In a robotic little finger, this short piece joins the middle segment to the first one. Its datum is the 2.9 mm hinge pin at z = 0, with the fingertip toward +z. The first segment's fork has a slot 8.1 mm wide, with its floor 5.8 below the pin and prongs that reach 5.5 above it. The joint moves from straight to 90 degrees toward the palm. The segment's other half is glued on at z = 9 and is 14 mm wide there, or 14.5 mm over the raised band round its rim. Two 0.8 mm cords pass through, 4 mm to the palm side and 4 mm to the back of the centre, and the back one must keep its lever as the joint bends. A stalled motor brings up to 54 N of cord pull, and 6 N sideways at the fingertip acts 40 mm above the pin. Ten are required yearly.

Sideways, the fingertip's 6 N makes 240 N mm at the pin. The tongue is 7.5 mm wide, 0.3 mm less than the slot on each side, and its two cheeks are 2.35 mm thick. They bear about 3 MPa at the pin hole, which solid PLA takes even across its layers.

Between the cheeks, a 2.8 mm groove leaves a barrel of 3.9 mm radius. The opening cord runs over it, so its lever stays the same through the 90 degrees. The hole is 3.2 mm and turns freely on the pin.

The end is square at the back and stands 0.3 mm off the fork's floor when the finger is straight, so it stops the finger nearly 3 degrees past that. The palm side is cut away so that the joint can fold.

The piece is printed standing on its glued face, with the tongue upward. Above the shoulders a band 0.25 mm proud runs up to the seam and on over the other half, where it hides the glue line.

CAD program (CadQuery, mm):

```python
"""Little second lower."""

import math
import cadquery as cq

GAP = 0.3  # between printed faces that slide
PIN_FREE = 3.2

length = 20  # pin to pin
near, far = 14, 13  # widths at the two pins
near_nose, far_nose = 5.5, 5  # how far tongue and fork reach past each pin
tongue = 7.5  # width of the tongue

FULLNESS = 2.3  # of the digits' sections: 2 is an ellipse
HOLLOW_W, HOLLOW_H = 2.8, 9  # way for both tendons through a segment
BARREL_SHARE = 0.28  # radius round which the opening tendon runs, as a share of the width
BARREL_WAY = 1.6  # behind a barrel
BAND, BAND_W = 0.25, 2  # raised band round a segment's seam
MIDDLE_SEAM = 0.45


def oval_point(angle, z, a, b):
    """A point of a rounded section, at an angle from -y toward +x."""
    u, v = math.sin(math.radians(angle)), -math.cos(math.radians(angle))
    r = (abs(u / a) ** FULLNESS + abs(v / b) ** FULLNESS) ** (-1 / FULLNESS)
    return cq.Vector(r * u, r * v, z)


def oval(z, width, deeper=0.5):
    spots = [oval_point(135 + 15 * k, z, width / 2, (width + deeper) / 2) for k in range(24)]
    edge = cq.Edge.makeSpline(spots, periodic=True, parameters=[float(k) for k in range(25)])
    return cq.Wire.assembleEdges([edge])


def skin(*sections):
    return cq.Workplane(obj=cq.Solid.makeLoft(list(sections)))


seam = round(length * MIDDLE_SEAM)
shoulder = near_nose + GAP

body = skin(
    oval(-near_nose - 1, near - 0.6, 0),
    oval(length * MIDDLE_SEAM, near),
    oval(length + far_nose + 1, far - 0.8),
)
band = skin(*[oval(z, near + 2 * BAND) for z in (near_nose + 2 * GAP, seam + BAND_W / 2)])
body = body.union(band)

# The end past a pin: square at the back, where it stops the straight finger, and cut away on the palm side.
belly = min(near_nose, 0.37 * near)
corners = [
    (near, -near_nose),
    (0, -near_nose),
    (-0.8 * belly, -0.45 * near_nose),
    (-belly, shoulder),
    (-near, shoulder + 1.5 * (near - belly)),
    (-near, -near_nose - 3),
    (near, -near_nose - 3),
]
waste = (
    cq.Sketch()
    .polygon([*corners, corners[0]])
    .vertices(cq.selectors.BoxSelector((-0.9 * belly, -near, -1), (1, near, 1)))
    .fillet(4)
)
body = body.cut(cq.Workplane("YZ").placeSketch(waste).extrude(near, both=True))

# Cheeks of the tongue
cheek = (near + tongue / 2) / 2
body = body.cut(
    cq.Workplane("XY", origin=(0, 0, -near))
    .pushPoints([(-cheek, 0), (cheek, 0)])
    .rect(near - tongue / 2, 2 * near)
    .extrude(near + shoulder)
)

# The groove for the tendons between a tongue's cheeks, which leaves a barrel round the pin; and the pin's hole.
radius = round(BARREL_SHARE * near, 1)
back = radius + BARREL_WAY
groove = (
    cq.Workplane("YZ")
    .moveTo((back - near) / 2, (shoulder - near) / 2)
    .rect(back + near, shoulder + near)
    .moveTo(0, 0)
    .circle(radius)
    .extrude(HOLLOW_W / 2, both=True)
)
r, half = PIN_FREE / 2, tongue / 2
pin_hole = (
    cq.Workplane("XY")
    .polyline([(-half, 0), (-half, r + GAP), (GAP - half, r), (half - GAP, r), (half, r + GAP), (half, 0)])
    .close()
    .revolve(360, (0, 0, 0), (1, 0, 0))
)
body = body.cut(groove).cut(pin_hole)

hollow = cq.Workplane("XY", origin=(0, 0, near_nose)).rect(HOLLOW_W, HOLLOW_H).extrude(length - near_nose)
body = body.cut(hollow)

# Finger segments are printed in two halves, each standing on the face that is glued.
upper = cq.Workplane("XY", origin=(0, 0, seam)).rect(2 * near, 2 * near).extrude(length)
result = body.cut(upper)
```
